The overhead track of a mine inspection robot is a steel box tube that arrives in lengths. This part joins two of them on site.

- Tube: 50.8 × 38.1 mm outside, wall 2.4 mm, so 46.0 × 33.3 mm inside, with inner corners of radius 2.4 mm.
- Wheels run on the top, the underside and both flanks. All four faces must stay flush across the joint; only low screw heads on the top's centreline may stand out.
- Each tube end has two 5.5 mm holes in its roof, on the centreline, 10 and 30 mm from the joint. M5 screws enter from above, and nobody can reach inside.
- The joint lies 100 mm from a hanger, and hangers are 850 mm apart. A test load of 743 N on the joint bends it with 66 N m, sagging.
- Damp air with coal dust.
- 120 robots a year, each with a line of some hundred metres and a splice at every joint: thousands of splices a year.

Only the inside of the tube is free, so the splice is a channel that slides in. It is laser-cut from 3.04 mm S235, its two legs are bent down, and it is zinc-plated.

It is 45.5 mm wide, which leaves 0.25 mm a side. The legs end 31.5 mm under the roof, 1.8 mm short of the tube's floor, so the channel always seats against the roof where the screws pull it. The outer bend radius of 6.1 mm clears the tube's inner corners.

At 100 mm long it reaches 50 mm into each tube. Its four 6.4 mm holes take M5 clinch nuts, as no spanner gets in. The nuts sit underneath, so the screws pull them against the sheet.

The channel bends at 66,000 / 1,430 mm³ = 46 MPa. The outer screw takes about 66,000 / 33 = 2 kN, or 139 MPa. The tube's thin roof under that screw's head is the spot to watch in the load test.

CAD program (CadQuery, mm):

```python
"""Rail splice. Hangs under the rail's roof, z = 0."""

import cadquery as cq

CLINCH = {4: (5.4, 7.9), 5: (6.4, 8.7)}  # self-clinching nuts: shank, body
RAIL_W = 50.8
RAIL_T = 2.4  # 13 gauge
RAIL_END_HOLES = (10, 30)  # from each end of every length: they take a splice or an end stop
SPLICE_L, SPLICE_T, SPLICE_LEG, SPLICE_PLAY = 100, 3.04, 28.5, 0.25  # a channel inside the tube, which leaves all four faces flush

SPLICE_SCREWS = [side * y for side in (-1, 1) for y in RAIL_END_HOLES]

half, low = RAIL_W / 2 - RAIL_T - SPLICE_PLAY, -SPLICE_T - SPLICE_LEG
inside = (
    cq.Workplane("XY", origin=(0, 0, low))
    .box(2 * (half - SPLICE_T), SPLICE_L, SPLICE_LEG, centered=(True, True, False))
    .edges("|Y and >Z")
    .fillet(SPLICE_T)
)
splice = (
    cq.Workplane("XY", origin=(0, 0, low))
    .box(2 * half, SPLICE_L, -low, centered=(True, True, False))
    .edges("|Y and >Z")
    .fillet(2 * SPLICE_T)
    .cut(inside)
    .faces(">Z")
    .workplane(origin=(0, 0, 0))
    .pushPoints([(0, y) for y in SPLICE_SCREWS])
    .hole(CLINCH[5][0])
)

result = splice
```
